The foot sought here supports a corner of a welded machine stand and spreads its stance sideways. Its upper end meets the level underside of the frame's corner, 168 mm above the floor, where two hanging flanges 4 mm thick join at a right angle; its lower end stands on a sole plate 4 mm thick, 41 mm farther out across the machine but no farther along it. Inside the foot's angle an M10 anchor holds the sole to the floor, 24 mm in from each of the sole's two outer edges. When a cable snags, the foot carries up to 2.2 kN down or 1.4 kN up, and 0.5 kN along the cable's way. This hand is used at two diagonally opposite corners, 1,000 a year, on a concrete floor in a dry, dusty shed.

Between frame and sole there are 164 mm of height and 41 mm of sideways reach, so the foot leans by atan(41 / 164) = 14 degrees. Two parallel saw cuts at that angle, 169 mm apart along the bar, make both ends lie level.

I use 40 x 40 x 4 angle in S235. Its walls continue the two hanging flanges of the frame, so the load passes from edge to edge through the weld, and the inside stays open for a floor anchor.

The lean puts the load off the upper joint: 2,200 N x 41 mm = 90 N m, or 56 N/mm² on the angle's 1,600 mm³. The pull along the machine adds 500 x 164 = 82 N m in the other direction, about 51 N/mm². Together they stay below half the yield stress of 235.

The slanting cuts give the foot a hand. Turned half round, it fits the diagonally opposite corner. It is coated after welding.

The model, in CadQuery:

```python
"""Right foot, drawn with its bar upright along z.

The origin is the outer corner of the upper end, 168 mm above the floor; y points inward across the machine.
In the machine the foot leans 14 degrees about x, with its lower end outward.
"""

import math
import cadquery as cq

ANGLE, ANGLE_WALL = 40, 4
FOOT_H, FOOT_SPLAY = 168, 14
SOLE_T = 4
FOOT_L = (FOOT_H - SOLE_T) / math.cos(math.radians(FOOT_SPLAY))


def angle_section(u=1, v=1):
    """The angle with its heel at the origin and its legs toward u and v."""
    points = [  # square root and toes, as the stock has them
        (0, 0),
        (ANGLE, 0),
        (ANGLE, ANGLE_WALL),
        (ANGLE_WALL, ANGLE_WALL),
        (ANGLE_WALL, ANGLE),
        (0, ANGLE),
    ]
    return [(u * x, v * y) for x, y in points]


hand = -1

rise = ANGLE * math.tan(math.radians(FOOT_SPLAY))
bar = (
    cq.Workplane("XY", origin=(0, 0, ANGLE))
    .polyline(angle_section(hand, 1))
    .close()
    .extrude(-FOOT_L - 2 * ANGLE)
)

# both ends are cut at the splay angle from square, so that they lie level once the foot leans
level_ends = (
    cq.Workplane("YZ")
    .polyline([(0, 0), (ANGLE, rise), (ANGLE, rise - FOOT_L), (0, -FOOT_L)])
    .close()
    .extrude(hand * ANGLE)
)

result = bar.intersect(level_ends)
```
